Design the sliding jaw of a parallel gripper; 3,000 a year, two alike in each. Datum: slot floor at the gripper's centre, jaw open. In the slot the jaw has the space from x -7.15 to 0, 9.4 mm high, in a body 28.58 mm long; above the plate it may span x ±7.15. It moves 2.05 mm towards +y to close.

A 2.0 mm plate covers the jaw's half of the slot from y -5.89 to the +y end, and must be able to slide 4.1 mm towards -y at assembly. Over the other half, from x 0.2, it runs on to the -y end. A wedge rib drives the jaw. It reaches to x -3.375, is 5.2 mm high with its middle at z 6.475, and has flanks 11.4 mm apart along y, leaning 30° towards +y as they rise. It descends 3.55 mm. Its 4.70 mm shaft stands on the z axis below it.

Fingers bolt to the -y end with #6-32 screws at x ±3.97, z 15.0. They load the jaw with 78 N along y, either way, at z 36.4.

A long bar resists the fingers' tilt best. It is 26.5 mm long, one stroke shorter than the body, so its tail ends flush when closed. O1 is milled soft, hardened, then ground on the sliding faces and the slanted slot.

The slot is 3.4 mm deep, which leaves 0.025 mm beside the rib and 3.7 mm of wall behind it. Each flank has 0.03 mm of play. Near the floor, the closing flank would come within 2.0 mm of the shaft's axis, inside its 2.35 mm radius, so it is cut back to y 2.8.

The tab spans the full slot to take both finger screws, and clears the plate by 0.4 mm. Under it, a 3 mm round relief gives the plate room to slide and the grinding wheel room to run out. The neck left is 3.7 mm thick. It bends with 78 x 26.2 / (7.1 x 3.7² / 6) = 126 MPa before the notch effect, low for this steel.

The model, in build123d:

```python
"""Jaw."""

import math
from build123d import *

INCH = 25.4
STROKE = 2.05  # of each jaw
UNC_6 = (3.505, INCH / 32, 2.7)  # #6-32
BODY_L = 1.125 * INCH
BODY_H = 28.1
SLOT_W = 14.3
SLOT_D = 9.4
FLOOR_Z = BODY_H - SLOT_D
WEDGE_ANGLE = 30  # from the z axis
SLOPE = math.tan(math.radians(WEDGE_ANGLE))
WEDGE_W = 6.75
RIB_L = 11.4  # from flank to flank along the travel
RIB_PLAY = 0.03  # at each flank, along the travel
SIDE_PLAY = 0.025  # at each side, where the floors of the jaws' slots keep the wedge from turning
ROOT_R = 0.38  # inside corners of hardened pieces
LIFT = STROKE / SLOPE
WEDGE_Z = FLOOR_Z + (SLOT_D + LIFT) / 2  # its middle
OVERALL_H = 36.5
JAW_PLAY = 0.07  # in the slot; the anodising of the slot's walls takes up 0.025 of it across
JAW_OUT = SLOT_W / 2 - JAW_PLAY / 4
JAW_IN = JAW_PLAY / 4
JAW_H = SLOT_D - JAW_PLAY
JAW_L = BODY_L - STROKE
JAW_TOP = OVERALL_H - FLOOR_Z
JAW_EDGE = 0.3
TAB_T = 5.9
TAB_H = 6.0
TAB_Z = JAW_TOP - TAB_H
FINGER_X = 5 / 32 * INCH
FINGER_Z = JAW_TOP - 2.8
FINGER_SINK = 3.8
FINGER_HOLES = [(-FINGER_X, FINGER_Z), (FINGER_X, FINGER_Z)]  # #6-32 through
NECK_T = 3.7  # behind a round relief under the tab, which takes the plate at assembly and lets the grinding wheel run out
NECK_RELIEF_D = 3.0
NECK_RELIEF = (NECK_T + NECK_RELIEF_D / 2 - BODY_L / 2, TAB_Z - NECK_RELIEF_D / 2 - 0.05)  # its y and z
CAM_DEPTH = WEDGE_W / 2 + SIDE_PLAY  # of the slanted slot, from the middle plane
CAM_EDGE = 0.3
CAM_ROOT_R = 0.5  # between floor and flanks
CAM_RELIEF_Y = 2.8  # clears the shaft
CAM_TIP = 0.5  # blunts the slot's upper lip
FRONT_FACE = Plane.XZ.offset(BODY_L / 2)


def jaw_head():
    """Corners (x, z) of the neck and tab, anticlockwise, each with its radius."""
    return [(-JAW_OUT, 0, 0), (-JAW_IN, 0, 0), (-JAW_IN, TAB_Z, ROOT_R), (JAW_OUT, TAB_Z, 0), (JAW_OUT, JAW_TOP, 0), (-JAW_OUT, JAW_TOP, 0)]


def cam_flank(side, z):
    """The y of the slanted slot's opening (-1) or closing (1) flank at a height of the jaw."""
    return (z - (WEDGE_Z - FLOOR_Z)) * SLOPE + side * (RIB_L / 2 + RIB_PLAY)


def cam_walls(past):
    """The two walls (y, z) of the slanted slot, from below the jaw's bar to above it."""
    relief_z = (CAM_RELIEF_Y - cam_flank(1, 0)) / SLOPE
    lip_y = cam_flank(-1, JAW_H - CAM_TIP)
    opening = [(cam_flank(-1, -past), -past), (lip_y, JAW_H - CAM_TIP), (lip_y, JAW_H + past)]
    closing = [(CAM_RELIEF_Y, -past), (CAM_RELIEF_Y, relief_z), (cam_flank(1, JAW_H + past), JAW_H + past)]
    return opening, closing


front, neck = -BODY_L / 2, TAB_T - BODY_L / 2
opening, closing = cam_walls(1)
with BuildPart() as jaw:
    # Neck and tab, then the bar
    with BuildSketch(FRONT_FACE):
        Polygon(*[(x, z) for x, z, _ in jaw_head()], align=None)
    extrude(amount=-TAB_T)
    with Locations((-JAW_OUT, front, 0)):
        Box(JAW_OUT - JAW_IN, JAW_L, JAW_H, align=Align.MIN)
    under_tab = jaw.edges().filter_by(Axis.Y).sort_by_distance((-JAW_IN, neck, TAB_Z))[0]
    fillet(under_tab, ROOT_R)

    # Broken edges: both ends, the outer side, the tab's side and top, and the sole
    by_x, by_y, by_z = (jaw.faces().sort_by(axis) for axis in (Axis.X, Axis.Y, Axis.Z))
    broken = {edge for face in (by_x[0], by_x[-1], by_y[0], by_y[-1], by_z[0], by_z[-1]) for edge in face.edges()}
    chamfer(list(broken), JAW_EDGE)

    # Relief in the neck
    with Locations(Plane.YZ.offset(JAW_OUT)):
        with Locations(NECK_RELIEF):
            Hole(NECK_RELIEF_D / 2)

    # Slanted slot for the wedge's rib, its edges broken
    with BuildSketch(Plane.YZ.offset(-CAM_DEPTH)):
        Polygon(*closing, *opening[::-1], align=None)
    cam = extrude(amount=CAM_DEPTH, mode=Mode.PRIVATE)
    add(cam.fillet(CAM_ROOT_R, cam.edges().group_by(Axis.X)[0]), mode=Mode.SUBTRACT)
    with BuildSketch(Plane.YZ.offset(-JAW_IN - CAM_EDGE)):
        Polygon(*closing, *opening[::-1], align=None)
    extrude(amount=CAM_EDGE + JAW_IN, taper=-45, mode=Mode.SUBTRACT)

    # Finger threads, countersunk from both sides
    for face in (FRONT_FACE, Plane(origin=(0, neck, 0), x_dir=(-1, 0, 0), z_dir=(0, 1, 0))):
        with Locations(face):
            with Locations(*FINGER_HOLES):
                CounterSinkHole(UNC_6[0] / 2, FINGER_SINK / 2, TAB_T, counter_sink_angle=90)

result = jaw.part
```
